One side of a heavy robot link turns on a ball bearing, 360 × 440 × 38 mm, whose outer ring sits in the link. This part holds the inner ring from the fixed cheek beside it. Measured inward from the cheek's outer seat, the ring lies from 156 to 194 mm. The cheek is 34 mm thick there, with a 416 mm bore, eight M12 threads on a 446 mm circle, the first 22.5° above level, and a sunk seat 492 mm across and 20 deep. The load is up to 110 kN across the axis. The link is located along its axis on the other side, so the ring must be free to slide. A cable harness under 75 mm thick comes through the cheek 95 mm in, from behind and 35° below level, and must leave along the axis into the link. Ten are needed a year.

The part is a large hollow stub that cables pass through, so I cast it in ductile iron instead of boring out a solid of half a metre. The harness enters by an 80 mm port in the wall and leaves by the open end, 320 mm wide. Sharp port edges would chafe the cables as the link turns, so both are rounded by 5 mm. The tube's bore is straight past the port, so that the round is even.

The tube is 376 mm outside. At the cheek, 110 kN on a 141 mm lever gives about 7 MPa, so the wall is set by stiffness and casting. A closed web, a centre boss and three ribs stiffen the outer end.

The journal is ground to 359.96 mm, so the ring slides, and it is 41 mm long with 1.5 mm free at each end. A pilot takes the cross load in the cheek's bore. By friction the screws hold only about 84 kN (8 × 70 kN × 0.15), so at 110 kN the flange slips until the pilot touches; a plain pilot of 415.7 mm would let it move by up to 0.3 mm. So the pilot is 416 g6, 415.94 to 415.98 mm, and I ask the cheek's designer for a bore of 416 H7, which leaves 0.02 to 0.12 mm. The eight M12 screws only resist tipping, about 22 kN each, and their heads are sunk in the 24 mm flange. Journal, pilot and flange are finished in one set-up, so that they run true.

The flange's rim stays as cast, 484 mm across in the 492 mm seat. That leaves 4 mm all round. A sand casting of this size can be 2 mm out and off centre as well, so a rim of 490 mm, with 1 mm all round, might not go in.

The part weighs about 69 kg and sits in a sunk seat, with nothing to lift it or draw it out by. So the flange has two M12 threads right through, on the screws' circle at 45° and 225°, for a lifting bar and for jack screws, which press on the cheek's seat between its threads.

The model, in CadQuery:

```python
"""Shoulder trunnion. z = 0 is the cheek's outer seat and z points outward, so depths into the cheek are negative; y is up, and the harness comes from -x."""

import math
import cadquery as cq

CLEARANCE = {12: 13.5}  # ISO 273
LEAD_IN = 0.5
RING_SLIDE, RING_FLOAT = 0.04, 1.5  # the bearing's inner ring slides on the journal, and stands clear of the shoulder


def polar(radius, angle):
    return radius * math.cos(math.radians(angle)), radius * math.sin(math.radians(angle))


def ring(radius, count):
    """A bolt circle that straddles both axes."""
    return [polar(radius, (k + 0.5) * 360 / count) for k in range(count)]


BEARINGS = {"61872": (360, 440, 38)}
CLAMP_HOLE = 7
RIGHT_SEAT_Y = -366
TRUNNION_D, TRUNNION_PILOT, TRUNNION_T = 484, 416, 24  # the rim stays as cast, 4 clear of the cheek's seat all round
PILOT_PLAY = 0.04  # the middle of g6, 415.94 to 415.98, for a bore of 416 H7
BOLT_D, BOLT_GRIP, BOLT_POINTS = 12, 10, ring(223, 8)
JACK_THREAD, JACK_POINTS = 12, [polar(223, a) for a in (45, 225)]  # M12 right through, for a lifting bar and for jack screws
HUB_Y = 210


def outline(points):
    """A sketch through corners (x, y) or (x, y, radius)."""
    sketch = cq.Sketch().polygon([p[:2] for p in (*points, points[0])])
    for x, y, radius in (p for p in points if len(p) > 2):
        sketch = sketch.vertices(cq.selectors.NearestToPointSelector((x, y, 0))).fillet(radius).reset()
    return sketch


def spin(profile):
    """Revolves corners (radius, z[, fillet]) about z."""
    return cq.Workplane("XZ").placeSketch(outline(profile)).revolve(360, (0, 0, 0), (0, 1, 0))


HARNESS_PORT, HARNESS_PORT_D, PORT_ROUND = cq.Plane((0, 0, -95), (0, 0, 1), (*polar(1, 215), 0)), 80, 5
TRUNNION_SHOULDER = RIGHT_SEAT_Y + HUB_Y + RING_FLOAT  # along its z, which points out of the cheek
TRUNNION_TIP, TRUNNION_JOURNAL = TRUNNION_SHOULDER - BEARINGS["61872"][2] - 2 * RING_FLOAT, BEARINGS["61872"][0] - RING_SLIDE
CLAMP_POINTS = [polar(105, a) for a in (90, 210, 330)]

journal, pilot = TRUNNION_JOURNAL / 2, (TRUNNION_PILOT - PILOT_PLAY) / 2

# body, with lead-ins on the journal and the pilot
trunnion = spin([
    (0, -14), (172, -14, 15), (160, -45, 10), (160, TRUNNION_TIP),
    (journal - LEAD_IN, TRUNNION_TIP), (journal, TRUNNION_TIP + LEAD_IN),
    (journal, TRUNNION_SHOULDER), (188, TRUNNION_SHOULDER), (188, -34, 8),
    (pilot - LEAD_IN, -34), (pilot, -34 + LEAD_IN), (pilot, 0),
    (TRUNNION_D / 2, 0), (TRUNNION_D / 2, TRUNNION_T, 8), (200, TRUNNION_T, 8), (185, 4, 8), (0, 4),
])

# hub and ribs
trunnion = trunnion.union(spin([(0, 0), (68, 0), (58, TRUNNION_T - 2, 6), (0, TRUNNION_T - 2)]))
rib = (
    cq.Workplane("YZ")
    .placeSketch(outline([(-20, 0), (20, 0), (12, TRUNNION_T - 5, 5), (-12, TRUNNION_T - 5, 5)]))
    .extrude(204)
)
for angle in (30, 150, 270):
    trunnion = trunnion.union(rib.rotate((0, 0, 0), (0, 0, 1), angle))

trunnion = trunnion.cut(cq.Workplane(HARNESS_PORT).workplane(offset=140).circle(HARNESS_PORT_D / 2).extrude(60))
# the port's two edges, which cables bend round; both lie in straight walls
trunnion = (
    trunnion.edges()
    .filter(lambda e: e.geomType() != "LINE" and -136 < e.Center().z < -54)
    .fillet(PORT_ROUND)
)

# screw, jack and clamp holes
trunnion = (
    trunnion.copyWorkplane(cq.Workplane("XY", origin=(0, 0, TRUNNION_T)))
    .pushPoints(BOLT_POINTS)
    .cboreHole(CLEARANCE[BOLT_D], 1.5 * BOLT_D + 3, TRUNNION_T - BOLT_GRIP)
    .copyWorkplane(cq.Workplane("XY", origin=(0, 0, TRUNNION_T)))
    .pushPoints(JACK_POINTS)
    .hole(JACK_THREAD)
    .copyWorkplane(cq.Workplane("XY", origin=(0, 0, TRUNNION_T)))
    .pushPoints(CLAMP_POINTS)
    .hole(CLAMP_HOLE)
)

result = trunnion
```
